Design the mount that lets a small servo motor be slid to tension its belt. The motor drives the reach axis of a wafer robot and rides on a turning carrier, in air and without a fan. We build 150 a year.

Sizes in mm from the motor's axis and its mounting face; x runs along the belt.

- Motor: 40 square, flange 5 thick with Ø4.5 holes on Ø46 at 45°, pilot Ø30 x 2.5. It hangs below.
- Carrier plate: its top is level with the motor's mounting face. A notch 44 wide in y, open on one side in x, lets the motor in. M4 threads at x ±10, y ±29.
- Belt: lower edge 15.35 above the mounting face. The centre distance, 50.8, must adjust by at least 1.5 either way.
- Spacers Ø14 stand at x −4, y ±46.7.
- Load: 1.0 N m peak on a pulley of 9.55 pitch radius, and 0.5 kg of motor.

The motor hangs in a notch, so the mount is a flat plate that bridges it: 42 x 70 mm, milled from 6061-T6 and anodised. It rests on 13 mm of carrier at each side of the 44 mm notch and stays nearly 5 mm clear of the spacers. Aluminium also leads the motor's heat into the carrier.

A Ø30 bore centres the motor on its pilot. Four M4 threads take its screws from below. At 5 mm thick the plate gives them 5 mm of thread, and the heads of its own fixing screws still pass under the belt.

Four slots run along the belt, each with 4 mm between its end centres, so the motor moves about 2 mm either way. With the screws out, motor, plate and pulley slide out together through the notch's open side.

The belt pulls 1.0 / 0.00955 = 105 N at peak, plus its tension. Four M4 screws at about 3 kN hold 4 x 3000 x 0.15 = 1800 N by friction, so the slots need no stop screw.

The model, in CadQuery:

```python
"""Motor plate."""

import cadquery as cq

CLEAR = {3: 3.4, 4: 4.5, 5: 5.5, 6: 6.6, 8: 9}
LEAD_IN = 0.5

spigot = 30
bolt_r = 23
screw = 4
slots = [(i * 10, j * 29) for i in (-1, 1) for j in (-1, 1)]
width, length, t = 42, 70, 5

plate = (
    cq.Workplane("XY")
    .box(width, length, t, centered=(True, True, False))
    .edges("|Z")
    .fillet(8)
    .faces(">Z")
    .workplane(origin=(0, 0, 0))
    .hole(spigot)
    .faces("<Z")
    .edges(cq.selectors.RadiusNthSelector(-1))
    .chamfer(LEAD_IN)
)

plate = (
    plate.faces(">Z")
    .workplane(origin=(0, 0, 0))
    .pushPoints(slots)
    .slot2D(4 + CLEAR[4], CLEAR[4])
    .cutThruAll()
)

plate = (
    plate.faces(">Z")
    .workplane(origin=(0, 0, 0))
    .polarArray(bolt_r, 45, 360, 4)
    .hole(screw)  # tapped
)

result = plate
```
